This piece is the top of a rover's leg. It hangs from a steering unit and reaches outboard over the tyre to the upright that carries the wheel.

Datum: steering axis, x outboard, z up from the upright's top face.
- Steering unit: seats at z = 30 on a 70 mm spigot, with eight M4 on an 82 mm circle, the first at 22.5°.
- Upright: 80 mm wide, from x = 112 to 134, with two M8 threads at x = 123, y = ±19.
- A side plate on each flank, at y = ±40: M5 at x = 135, 165 and 195, and 4 mm dowels at x = 122, 152 and 182, all at z = 12.
- A cover on top at z = 24: M3 at (78, ±32) and (180, 0).
- Two 5.5 mm motor cables enter from above at x = 76 and 96. One goes to the steering motor on the axis, the other down the upright at x = 126.

The wheel bends it sideways by 270 N m and, when jammed, twists it about x by 420 N m. Eight a year.

The loads and threads come from three directions, so I mill the arm from 6061-T6 plate, from both sides, and tap its flanks in a jig. It is 80 mm wide and 24 mm thick, and rises to a 30 mm ring round the steering spigot.

The cables lie in a channel sunk from the top, 19 mm wide with a 5 mm floor. A narrower branch runs to the steering axis, and a 14 mm hole leads down into the upright. Beside the channel two bars of 30.5 × 24 mm remain. Their modulus is 2 × 30.5 × 24² / 6 = 5,860 mm³, so 270 N m gives about 46 MPa. The twist pushes one up and one down with 420 / 0.0495 = 8.5 kN, and 8,500 × 37 / 2,930 gives 107 MPa.

The M8 heads are sunk 9 mm, which keeps them under the cover. The side plates' dowel holes are drilled and reamed through plate and arm together.

The part in build123d (millimetres):

```python
"""Top arm."""

import math
from build123d import *

Y = Vector(0, 1, 0)
Z = Vector(0, 0, 1)
BOTH = (1, -1)
CUT = Mode.SUBTRACT


def polar(r, degrees):
    return r * math.cos(math.radians(degrees)), r * math.sin(math.radians(degrees))


def circle(diameter, count, start=0):
    """A bolt circle."""
    return [polar(diameter / 2, start + k * 360 / count) for k in range(count)]


def grid(xs, ys):
    return [(x, y) for x in xs for y in ys]


def level(spots, z):
    return [(x, y, z) for x, y in spots]


PITCH = {2: 0.4, 3: 0.5, 4: 0.7, 5: 0.8, 6: 1, 8: 1.25, 10: 1.5, 12: 1}
CORE = {2: 1.6, 3: 2.5, 4: 3.3, 5: 4.2, 6: 5, 8: 6.8, 10: 8.5, 12: 11}
CLEAR = {2: 2.4, 3: 3.4, 4: 4.5, 5: 5.5, 6: 6.6, 8: 9}
COUNTERBORE = {2: 4.3, 3: 6.2, 4: 7.8, 5: 9.5, 6: 11, 8: 14}
STEER_FOOT_SCREWS = circle(82, 8, 22.5)
LEG_X = 112
LEG_T = 22
LEG_W = 80
TOP_ARM_END, TOP_ARM_T, RING_D, RING_T, RING_BORE = 205, 24, 118, 30, 70
RING_POCKET_R, RING_POCKET_DEPTH = 48, 5
STEER_CABLE_X = 76
LEG_CABLE_X = 126
KNEE_SCREWS, KNEE_SINK = grid((LEG_X + LEG_T / 2,), (-19, 19)), 9
GUSSET_ARM_SCREWS = grid((135, 165, 195), (TOP_ARM_T / 2,))
GUSSET_DOWEL, GUSSET_DOWELS = (4, 12), [(x - 13, z) for x, z in GUSSET_ARM_SCREWS]
TOP_COVER_SCREWS = [(78, 32), (78, -32), (180, 0)]


def aim(point, way):
    return Plane(origin=point, z_dir=way).location


def outline(points):
    return Face(Wire.make_polygon(points))


def turned(*profile, mode=Mode.ADD):
    """Revolves (r, z) corners about z; a third number chamfers that corner."""
    points = []
    for before, corner, after in zip(profile[-1:] + profile[:-1], profile, profile[1:] + profile[:1]):
        here = Vector(corner[:2])
        points += [here + (Vector(p[:2]) - here).normalized() * corner[2] for p in (before, after)] if len(corner) > 2 else [here]
    revolve(Plane.XZ * outline(points), Axis.Z, mode=mode)


def block(x0, x1, y0, y1, z0, z1, radius=0, mode=Mode.ADD):
    with BuildSketch(Plane.XY.offset(z0), mode=Mode.PRIVATE) as plan:
        with Locations(((x0 + x1) / 2, (y0 + y1) / 2)):
            RectangleRounded(x1 - x0, y1 - y0, radius) if radius else Rectangle(x1 - x0, y1 - y0)
    extrude(plan.sketch, z1 - z0, mode=mode)


def disc(d, z0, z1, bore=0):
    turned((bore / 2, z0), (d / 2, z0), (d / 2, z1), (bore / 2, z1))


def drill(points, way, d, depth):
    """Holes into a face that looks along way."""
    with Locations(*[aim(p, way) for p in points]):
        Cylinder(d / 2, depth, align=(Align.CENTER, Align.CENTER, Align.MAX), mode=CUT)


def tap(points, way, size, depth):
    """Blind threads, drilled three pitches deeper."""
    drill(points, way, size, depth)
    drill(points, way, CORE[size], depth + 3 * PITCH[size])


def counterbore(points, way, size, depth, sink):
    drill(points, way, CLEAR[size], depth)
    drill(points, way, COUNTERBORE[size], sink)


def pierce(spots, d):
    """Holes along z through everything."""
    with Locations(*spots):
        Cylinder(d / 2, 2000, mode=CUT)


def corners(sketch, *points):
    return [sketch.vertices().sort_by_distance(Vector(p))[0] for p in points]


with BuildPart() as p:
    with BuildSketch() as plan:
        Circle(RING_D / 2)
        Rectangle(TOP_ARM_END, LEG_W, align=(Align.MIN, Align.CENTER))
        fillet(corners(plan, (43, LEG_W / 2), (43, -LEG_W / 2)), 9)
    extrude(amount=TOP_ARM_T)
    disc(RING_D, TOP_ARM_T, RING_T)
    pierce([(0, 0)], RING_BORE)
    block(20, STEER_CABLE_X + 8, -5.5, 5.5, 7, RING_T, 5.4, CUT)  # cable way
    block(STEER_CABLE_X - 13, LEG_CABLE_X + 11, -9.5, 9.5, 5, TOP_ARM_T, 9, CUT)
    block(143, 172, -23, 23, 5, TOP_ARM_T, 9, CUT)
    counterbore(level(KNEE_SCREWS, TOP_ARM_T), Z, 8, TOP_ARM_T, KNEE_SINK)
    with BuildSketch():
        for a in range(0, 360, 90):
            SlotArc(Edge.make_circle(RING_POCKET_R, start_angle=a + 20, end_angle=a + 70), 9)
    extrude(amount=RING_POCKET_DEPTH, mode=CUT)
    drill(level(circle(2 * RING_POCKET_R, 4), 0), -Z, 9, RING_POCKET_DEPTH)
    pierce([(LEG_CABLE_X, 0)], 14)
    tap(level(STEER_FOOT_SCREWS, RING_T), Z, 4, 12)
    tap(level(TOP_COVER_SCREWS, TOP_ARM_T), Z, 3, 7)
    for s in BOTH:
        tap([(x, s * LEG_W / 2, z) for x, z in GUSSET_ARM_SCREWS], Y * s, 5, 11)
        drill([(x, s * LEG_W / 2, z) for x, z in GUSSET_DOWELS], Y * s, *GUSSET_DOWEL)

result = p.part
```
